A drone's battery slides into an open-fronted case with two flat side plates. Three identical cross members keep the plates apart at the front, and one of them is also the battery's end stop.

- The plates' inner faces are 166 mm apart. Each plate is 2 mm thick and has a 3.4 mm hole for an M3 x 8 screw from outside at every member.
- The battery weighs 4.2 kg, is 140 mm wide and bears on the stop across the 132 mm between its chamfered front edges. Allow for 3 g forward, 124 N.
- Cooling air and a hand must pass between the members.
- Length decides whether the case is square, so hold it closely.
- 180 a year, at very little labour each.

Little labour and an exact length suggest a plain rod: 6061, sawn to 166 mm and tapped M3 at both ends in a jig.

The end stop sets the diameter. With 124 N spread over the middle 132 mm, and the ends taken as free to turn, the moment is 62 × (83 - 33) = 3.1 N m. A 6 mm rod has a section modulus of 21 mm³, so it sees about 146 MPa against a yield near 275. A 5 mm rod would be at about 250 MPa and leave only 1 mm of wall round the thread. The other two members could be thinner, but one size keeps the pieces the same.

The screws reach 6 mm into the rod, so I tap 8 mm deep and drill 10 mm. The square-cut ends bear on the plates and set the spacing, without shoulders or nuts.

CAD program (CadQuery, mm):

```python
"""Case tie."""

from math import radians, tan
import cadquery as cq

POINT = tan(radians(20))  # slope of a 140 degree drill point
CASE_HALF = 83
TIE_D = 6
TIE_TAP = 8
TIE_DRILL = 10

thread_r = 3 / 2
drill_r = 2.5 / 2

tapped = (
    cq.Workplane("XZ")
    .polyline(
        [
            (0, CASE_HALF),
            (thread_r, CASE_HALF),
            (thread_r, CASE_HALF - TIE_TAP),
            (drill_r, CASE_HALF - TIE_TAP),
            (drill_r, CASE_HALF - TIE_DRILL),
            (0, CASE_HALF - TIE_DRILL - drill_r * POINT),
        ]
    )
    .close()
    .revolve(360, (0, 0), (0, 1))
)

result = (
    cq.Workplane("XY")
    .circle(TIE_D / 2)
    .extrude(CASE_HALF, both=True)
    .cut(tapped)
    .cut(tapped.mirror("XY"))
)
```
